At the back of a servo motor, this cover keeps water (IP67) off an encoder and carries its cable receptacle. From the joint face on the rear shield, with z rearward and y up, it centres on a 77.6 mm pilot 4 mm high and is held at four M4 threads at x ±31, y 42 and x ±26, y -45; the encoder and its wires fill a radius of 36 mm up to z 37, and the cover may end no further back than z 44. The receptacle points up at z 23, with a 38 mm square flange, M3 screws 29.4 mm apart, a 28.6 mm barrel whose solder cups end 9.5 mm below the flange, and a 1 mm gasket under it; its harness has to pass down to the encoder, and 20,000 covers are wanted yearly.

The room is a round pot with a tower on top for the receptacle, both open toward the joint, so one die pull forms the inside. A slide cores the 29.4 mm cut-out from above. A380 suits the 3 mm wall, with 1.5 degrees of draft inside and 1 degree outside.

The mouth is 78 mm, a loose fit on the pilot, and the cover ends at 44 mm. A rebate 1.2 mm deep at the joint takes a 1.5 mm gasket, so the gasket is squeezed by a fifth when metal meets metal. The unlike spacing of the upper and lower ears lets it go on one way only.

The tower's roof is 7 mm thick so that the M3 threads can stay blind: the drill goes 6.3 mm deep and about 1 mm remains, which keeps water from following the screws. Only the joint, rebate, receptacle seat and holes are machined. Fins run along both sides.

The part in build123d (millimetres):

```python
"""Encoder cover."""

import functools
import math
from build123d import *

PITCH = {3: 0.5, 4: 0.7, 5: 0.8, 6: 1}
CLEAR = {3: 3.4, 4: 4.5, 5: 5.5, 6: 6.6}
DRILL_POINT = 140
STOCK = 0.5  # on the machined faces of die castings
DRAFT, CORE_DRAFT, CAST_FILLET = 1.5, 3, 0.8
GASKET_GAP = 1.2
FLANGE = 12
FRAME_LONG = 123
FRAME_BACK = -FLANGE - FRAME_LONG
LAND = 6
UPPER_EAR, LOWER_EAR = (31, 42), (26, -45)  # unlike, so that the cover goes on one way only
EAR_R = 5.5
BODY_LONG = 185
CAP_AT = FRAME_BACK - LAND
CAP_LONG = BODY_LONG + CAP_AT
CAP_R, CAP_WALL, CAP_FLANGE_R, CAP_FLANGE, CAP_DRAFT = 42, 3, 47, 6, 1
CAP_FINS, CAP_FIN_PITCH, CAP_FIN, CAP_FIN_R, CAP_BEVEL = 13, 5.5, 3.2, 45, 7
TOWER_WIDE, TOWER_TOP, TOWER_LONG, TOWER_WALL, TOWER_ROOF = 40, 63, 43, 3.2, 7.5
REBATE, REBATE_CORNER, SIGNAL_TAP = 4.7, 5, 4.8  # the gasket's seat, and the receptacle's blind threads
SIGNAL = dict(thread=31.8, flange=38, holes=29.4, high=22.2, back=28.6, cutout=29.4)  # 1 1/4-18 UNEF
SIGNAL_AT = -164


def square(side):
    return [(x * side / 2, y * side / 2) for x, y in ((1, 1), (-1, 1), (-1, -1), (1, -1))]


def slope(angle):
    return math.tan(math.radians(angle))


def outline(corners, plane=Plane.XY):
    """A sketch through corners (x, y), or (x, y, radius) where they are rounded."""
    with BuildSketch(plane) as sketch:
        Polygon(*[c[:2] for c in corners], align=None)
        for radius in sorted({c[2] for c in corners if len(c) > 2}):
            spots = [c[:2] for c in corners if c[2:] == (radius,)]
            fillet([v for v in sketch.vertices() if any(math.dist((v.X, v.Y), s) < 1e-4 for s in spots)], radius)
    return sketch.sketch


def section(corners):
    """Half a section (radius, z), to revolve about z."""
    return outline(corners, Plane.XZ)


def cone(radius, z0, z1, draft):
    """A boss or core pin of that radius at z0, which narrows toward z1."""
    with BuildPart() as boss:
        revolve(section([(0, z0), (radius, z0), (radius - abs(z1 - z0) * slope(draft), z1), (0, z1)]), Axis.Z)
    return boss.part


def drilled(size, tap):
    """Depth of the tap drill's full diameter under a thread of that depth."""
    return tap + 2 * PITCH[size]


def tapped(size, tap):
    """A blind tapped hole, from z = 0 down."""
    core, deep = (size - PITCH[size]) / 2, drilled(size, tap)
    with BuildPart() as hole:
        revolve(section([(0, 0), (size / 2, 0), (size / 2, -tap), (core, -tap), (core, -deep), (0, -deep - core / slope(DRILL_POINT / 2))]), Axis.Z)
    return hole.part


def floor_edges(part, z):
    """The edges round the flat faces at that height."""
    return [e for f in part.faces().filter_by(Plane.XY).filter_by_position(Axis.Z, z - 0.01, z + 0.01) for e in f.edges()]


EARS = [(side * x, y) for x, y in (UPPER_EAR, LOWER_EAR) for side in (1, -1)]


def cap_footprint(grow=0, plane=Plane.XY):
    """The encoder cover's joint face, without its holes."""
    with BuildSketch(plane) as face:
        Circle(CAP_FLANGE_R + grow)
        for x, y in EARS:
            SlotCenterPoint((x * 0.9, y * 0.9), (x, y), 2 * (EAR_R + grow))
        RectangleRounded(TOWER_WIDE + 2 * grow, TOWER_TOP + grow, 2, align=(Align.CENTER, Align.MIN))
        fillet([v for v in face.vertices() if abs(math.hypot(v.X, v.Y) - CAP_FLANGE_R - grow) < 1e-3 and abs(v.Y) > 1], 1.5)
    return face.sketch


MOUTH_R, MOUTH_SIDE, MOUTH_TOP = CAP_R - CAP_WALL, TOWER_WIDE / 2 - TOWER_WALL, TOWER_TOP - TOWER_ROOF + 0.5


def cap_opening(grow=0, corner=1.5, plane=Plane.XY):
    """The mouth of the encoder cover: the round room and the chamber under the receptacle."""
    with BuildSketch(plane) as mouth:
        Circle(MOUTH_R + grow)
        RectangleRounded(2 * (MOUTH_SIDE + grow), MOUTH_TOP + grow, corner, align=(Align.CENTER, Align.MIN))
        if grow < REBATE:
            fillet([v for v in mouth.vertices() if 1 < v.Y < MOUTH_R + grow], 1.5)
    return mouth.sketch


SIGNAL_SCREWS = [(x, CAP_AT - SIGNAL_AT + y) for x, y in square(SIGNAL["holes"])]  # x and z on the cover's top


def cutout_core(out=2):
    """The slide that cores the receptacle's cut-out, from so far above the seat."""
    with BuildPart() as core:
        with Locations(Pos(0, TOWER_TOP, CAP_AT - SIGNAL_AT) * Rot(-90, 0, 0)):
            add(cone(SIGNAL["cutout"] / 2 - STOCK + out * slope(CORE_DRAFT), out, -TOWER_ROOF - 1.5, CORE_DRAFT))
    return core.part


@functools.cache
def encoder_cover_casting():
    groove = CAP_FIN_PITCH - CAP_FIN
    with BuildPart() as cover:
        with BuildSketch():
            Rectangle(2 * CAP_FLANGE_R, CAP_FINS * CAP_FIN_PITCH - groove)
        extrude(amount=CAP_LONG, taper=CAP_DRAFT)
        add(cone(CAP_FIN_R, 0, CAP_LONG, CAP_DRAFT), mode=Mode.INTERSECT)
        add(cone(CAP_R, 0, CAP_LONG, CAP_DRAFT))
        with BuildSketch(Plane.XY.offset(CAP_LONG)):  # round-bottomed grooves between the fins
            for k in range(1, CAP_FINS):
                y = (k - CAP_FINS / 2) * CAP_FIN_PITCH
                x = math.sqrt((CAP_R + groove / 2) ** 2 - y**2)
                for side in (1, -1):
                    SlotCenterPoint((side * (x + 5), y), (side * x, y), groove + 2 * CAP_LONG * slope(CAP_DRAFT))
        extrude(amount=-CAP_LONG, taper=CAP_DRAFT, mode=Mode.SUBTRACT)
        revolve(section([(0, 0), (CAP_FLANGE_R, 0), (CAP_FLANGE_R, CAP_LONG - CAP_BEVEL), (CAP_FLANGE_R - CAP_BEVEL, CAP_LONG), (0, CAP_LONG)]), Axis.Z, mode=Mode.INTERSECT)
        with BuildSketch(Plane.XY.offset(-STOCK)):
            RectangleRounded(TOWER_WIDE + 0.4, TOWER_TOP + 1.2, 2, align=(Align.CENTER, Align.MIN))
        extrude(amount=TOWER_LONG + STOCK, taper=CAP_DRAFT)
        extrude(cap_footprint(0, Plane.XY.offset(-STOCK)), amount=CAP_FLANGE + STOCK, taper=2)
        extrude(cap_opening(plane=Plane.XY.offset(-STOCK)), amount=TOWER_LONG - TOWER_WALL + STOCK, taper=DRAFT, mode=Mode.SUBTRACT)
        fillet(floor_edges(cover, TOWER_LONG - TOWER_WALL), CAST_FILLET)
        add(cutout_core(), mode=Mode.SUBTRACT)
    return cover.part


@functools.cache
def make_encoder_cover():
    with BuildPart() as cover:
        add(encoder_cover_casting())
        split(bisect_by=Plane.XY)
        split(bisect_by=Plane.XZ.offset(-TOWER_TOP))
        extrude(cap_opening(REBATE, REBATE_CORNER), amount=GASKET_GAP, mode=Mode.SUBTRACT)
        with Locations(*EARS):
            Hole(CLEAR[4] / 2)
        with BuildSketch(Plane.XZ.offset(-TOWER_TOP)):
            with Locations((0, CAP_AT - SIGNAL_AT)):
                Circle(SIGNAL["cutout"] / 2)
        extrude(amount=TOWER_ROOF + 2.5, mode=Mode.SUBTRACT)
        with Locations(*[Pos(x, TOWER_TOP, z) * Rot(-90, 0, 0) for x, z in SIGNAL_SCREWS]):
            add(tapped(3, SIGNAL_TAP), mode=Mode.SUBTRACT)
    return cover.part


result = make_encoder_cover()
```
